This part links a gripper's piston to its two jaws: 7 mm down moves each jaw 3 mm out, 7 mm up draws it back. Positions are for closed jaws, from the finger plane and the centre axis, in mm.

- Each jaw has a slot sloping outward 23.2° from the axis. Its neck is 4.7 wide, from 1.5 to 4.5 square to the slope, measured from the axis at z 9.2. Before the neck it is 9.7 wide, and behind it again, from 4.5 to 8.5.
- A cover plate's top lies at z 1.8.
- The housing has a room 33x10.5 with its roof at z 16.6, then a bore up to z 33, 9.0 before anodising and 8.975 after, with an O-ring in it.
- The piston has a 9.0 bore from z 40 to 44, then a pocket of 8.9 diameter, 7.15 across flats with R1.25 corners, to z 46.5, where an M5x10 screw enters with its head at z 49. The joint must be airtight.
- Pull: up to 570 N. Greased sliding; 2,000 a year.

The ramps and the stem both slide under load, so I choose 16MnCr5. The stem is turned, the head milled, and after case-hardening the stem and ramps are ground.

The head is 23.5 x 9.5 and 6.9 high. At the bottom of the stroke its tip is 0.4 above the cover plate. Four sloping grooves leave two T-shaped wings on 4.5 mm necks, with 0.03 play on each ramp. The wings have lead-ins, so that they enter the jaws' slots easily.

The 8.96 stem has 0.04 play in the bare 9.0 bore, and runs with the 0.015 that the anodising leaves. A cone at its upper end opens the O-ring gently. The nose above has two flats, 7 across, which stop the piston from turning. A groove below it takes a 7.5 x 1 O-ring for the joint with the piston. The M5 screw gets 7.5 mm of engagement; the hardening stops short of this thread.

CAD program (CadQuery, mm):

```python
"""Wedge hook; z = 0 is its tip, 9.2 above the finger plane with the jaws closed."""

from math import atan, cos, degrees, radians, tan
import cadquery as cq

EDGE, LEAD_IN = 0.2, 0.3
PITCH = {2: 0.4, 2.5: 0.45, 3: 0.5, 4: 0.7, 5: 0.8}
DRILL_POINT = 140
JAW_STROKE = 3
PISTON_STROKE = 7
RAMP = degrees(atan(JAW_STROKE / PISTON_STROKE))
WEDGE_LENGTH, WEDGE_WIDTH, WEDGE_HEIGHT, NECK_WIDTH = 23.5, 9.5, 6.9, 4.5
WEDGE_Z = 9.2
CORE_RAMP, CLOSING_RAMP, OPENING_RAMP = 1.2, 4.5, 8.5
RAMP_PLAY = 0.03
WING_LEAD_IN = 0.4
STEM_D, STEM_PLAY, STEM_END_Z, STEM_LEAD_IN = 9, 0.04, 46.5, 0.5  # the anodised guide leaves 0.015 of the play
NOSE_D, NOSE_LENGTH, NOSE_FLATS = 8.4, 2.5, 7  # two flats clock the piston
NOSE_Z = STEM_END_Z - NOSE_LENGTH
STEM_M, STEM_THREAD, STEM_DRILL = 5, 8.8, 11
HUB_SEAL_Z, HUB_GROOVE_WIDTH, HUB_GROOVE_D = 41.8, 1.5, 7.5


def turned(profile):
    """A solid of revolution about Z from (radius, z) corners."""
    return cq.Workplane("XZ").polyline(profile).close().revolve(360, (0, 0, 0), (0, 1, 0))


def point_length(d):
    return d / 2 / tan(radians(DRILL_POINT / 2))


def ramp_x(ramp, height):
    """Where a ramp lies at a height above the wedge's tip."""
    return ramp / cos(radians(RAMP)) + height * tan(radians(RAMP))


def wing_lead_in():
    """Two points (x, z): where the lead-in leaves a wing's closing ramp, and where it meets the wedge's back."""
    ramp, low = CLOSING_RAMP + RAMP_PLAY, WEDGE_HEIGHT - 2 * WING_LEAD_IN
    return [(ramp_x(ramp, low), low), (ramp_x(ramp, WEDGE_HEIGHT) + WING_LEAD_IN, WEDGE_HEIGHT)]


# The head's ends cut off the wings' corners, as lead-ins for the opening ramps
outer = OPENING_RAMP - RAMP_PLAY
tip, back = ramp_x(outer, 0), ramp_x(outer, WEDGE_HEIGHT)
wedge = (
    cq.Workplane("XZ")
    .polyline([(-tip, 0), (tip, 0), (back, WEDGE_HEIGHT), (-back, WEDGE_HEIGHT)])
    .close()
    .extrude(WEDGE_WIDTH / 2, both=True)
    .intersect(cq.Workplane("XY").box(WEDGE_LENGTH, 2 * WEDGE_WIDTH, 4 * WEDGE_HEIGHT))
)

# Four sloping grooves leave two T-shaped wings
grooves = (
    cq.Workplane("XZ", origin=(0, -NECK_WIDTH / 2, 0))
    .polyline([
        (ramp_x(CORE_RAMP, 0), 0),
        (ramp_x(CLOSING_RAMP + RAMP_PLAY, 0), 0),
        *wing_lead_in(),
        (ramp_x(CORE_RAMP, WEDGE_HEIGHT), WEDGE_HEIGHT),
    ])
    .close()
    .extrude(WEDGE_WIDTH)
    .mirror("XZ", union=True)
    .mirror("YZ", union=True)
)
wedge = wedge.cut(grooves)

# Stem, with a cone that opens its seal, and a nose with two flats
stem, nose, nose_z, end_z = (STEM_D - STEM_PLAY) / 2, NOSE_D / 2, NOSE_Z - WEDGE_Z, STEM_END_Z - WEDGE_Z
groove_low = HUB_SEAL_Z - WEDGE_Z - HUB_GROOVE_WIDTH / 2
groove_high = groove_low + HUB_GROOVE_WIDTH
wedge = wedge.union(turned([
    (0, WEDGE_HEIGHT),
    (stem, WEDGE_HEIGHT),
    # The groove's rims are chamfered: they pass through the stem seal
    (stem, groove_low - EDGE),
    (stem - EDGE, groove_low),
    (HUB_GROOVE_D / 2, groove_low),
    (HUB_GROOVE_D / 2, groove_high),
    (stem - EDGE, groove_high),
    (stem, groove_high + EDGE),
    (stem, nose_z - STEM_LEAD_IN),
    (nose, nose_z),
    (nose, end_z - LEAD_IN),
    (nose - LEAD_IN, end_z),
    (0, end_z),
]))

y = NOSE_FLATS / 2
flats = (
    cq.Workplane("YZ")
    .polyline([
        (y, nose_z - EDGE),
        (STEM_D, nose_z - EDGE),
        (STEM_D, end_z),
        (y - LEAD_IN, end_z),
        (y, end_z - LEAD_IN),
    ])
    .close()
    .extrude(STEM_D, both=True)
    .mirror("XZ", union=True)
)
wedge = wedge.cut(flats)

# Tapped hole with a chamfered mouth and a drilled bottom
drill_d = STEM_M - PITCH[STEM_M]
wedge = wedge.cut(turned([
    (0, end_z),
    (STEM_M / 2 + EDGE, end_z),
    (STEM_M / 2, end_z - EDGE),
    (STEM_M / 2, end_z - STEM_THREAD),
    (drill_d / 2, end_z - STEM_THREAD),
    (drill_d / 2, end_z - STEM_DRILL),
    (0, end_z - STEM_DRILL - point_length(drill_d)),
]))

result = wedge
```
